A floor robot's drive wheel needs a grip surface that rolls at 31 mm radius. It goes on a rim 54 mm across and 13.6 mm wide, with a flange 56.4 mm across on the inner side and none on the outer. Six keys, 2.4 mm wide and 0.9 mm high, are spaced evenly round the rim and run along it. The wheel arch leaves 33 mm round the axle. Each wheel carries about 10 N, turns at 80 rpm, and can be driven with 0.53 N m when it is stuck. It runs on hard floors and short carpet, and has to climb door sills 15 mm high without marking them. Yearly quantity is 200,000.

Grip on smooth floors and on a sill's edge decides this piece. Natural rubber grips well and resists wear, so I mould it as a ring that is stretched over the rim from the open side.

The bore is 2.5% smaller than the rim, so it holds without glue. Stretch alone might slip at 0.53 N m, which is 20 N at the rim, so six pockets fit over the keys.

Each edge has 24 notches, 2.6 mm wide and 1.5 mm deep, to catch a sill. The two rows are staggered by half a pitch, so one side always has rubber where the other has a gap. They meet at the middle, where the mould parts, and each row opens toward its own side. Above a key, about 1.5 mm of rubber remains under a notch. The edges are bevelled by 0.8 mm.

Rubber keeps its volume, so when the bore stretches from 26.3 to 27 mm radius, the tread moves out too. A tread moulded at 31 mm would stand at about 31.6 mm on the rim, so I mould it at 30.4 mm radius, and the stretch brings it out to 31. The floors of the notches and the roofs of the pockets move out about as far, so they are moulded 0.6 mm further in as well, and the pockets then close over the keys without a gap that matters.

The part in FreeCAD (millimetres):

```python
"""Tyre. Z is the axle and points outward; the side against the rim's flange is at z = 20.4."""

import math
import FreeCAD as App
import Part
from FreeCAD import Vector

DRAFT = 1.0
RIB_DRAFT = 0.6
TRACK, WHEEL_R, WHEEL_W, RIM_R, TREADS = 220, 31, 15, 27, 24
ARM_X = 83.5
HUB_W = TRACK / 2 - WHEEL_W / 2 - ARM_X
ORIGIN, Z = Vector(0, 0, 0), Vector(0, 0, 1)


def taper(r, length, width, z0, z1, angle=DRAFT):
    """A block centred at x = r, from height z0 to z1. It narrows on the way by the draft, or widens if that is negative."""
    wires = []
    for z in (z0, z1):
        inset = abs(z - z0) * math.tan(math.radians(angle))
        x, y = length / 2 - inset, width / 2 - inset
        wires.append(Part.makePolygon([
            Vector(r - x, -y, z),
            Vector(r + x, -y, z),
            Vector(r + x, y, z),
            Vector(r - x, y, z),
            Vector(r - x, -y, z),
        ]))
    return Part.makeLoft(wires, True, True)


def polar(shape, count):
    """Copies of a shape, evenly spaced about Z."""
    return [shape.rotated(ORIGIN, Z, i * 360 / count) for i in range(count)]


FLANGE_W = HUB_W + 1.4


def tyre_seat(stretch=0, growth=0):
    """The rim with its six keys. For the tyre's bore, the rim is smaller by the stretch, and the keys lie further in by the growth."""
    outer = HUB_W + WHEEL_W
    height = outer - FLANGE_W
    r = RIM_R * (1 - stretch)
    rim = Part.makeCone(r, r - height * math.tan(math.radians(RIB_DRAFT)), height, Vector(0, 0, FLANGE_W))
    key = taper(RIM_R - growth, 1.8, 2.4, FLANGE_W, outer, RIB_DRAFT)
    return rim.multiFuse(polar(key, 6)).removeSplitter()


TYRE_MID = (FLANGE_W + HUB_W + WHEEL_W) / 2
GROWTH = 0.6  # how far the tread moves out when the bore is stretched over the rim
TREAD_R = WHEEL_R - GROWTH  # as moulded


def make_tyre():
    # The half against the flange, with its tread
    edge = Part.makeCone(TREAD_R - 0.8, TREAD_R - 0.1, 0.8, Vector(0, 0, FLANGE_W))
    tread = Part.makeCone(TREAD_R - 0.1, TREAD_R, TYRE_MID - FLANGE_W - 0.8, Vector(0, 0, FLANGE_W + 0.8))
    notch = taper(TREAD_R, 3, 2.6, TYRE_MID, FLANGE_W, -DRAFT)
    inner_half = edge.fuse(tread).cut(polar(notch, TREADS))

    # The outer half is its mirror image, turned by half a tread
    outer_half = inner_half.mirror(Vector(0, 0, TYRE_MID), Z).rotated(ORIGIN, Z, 180 / TREADS)

    tyre = inner_half.fuse(outer_half).removeSplitter()
    return tyre.cut(tyre_seat(0.025, GROWTH)).removeSplitter()


result = make_tyre()
Part.show(result)
```
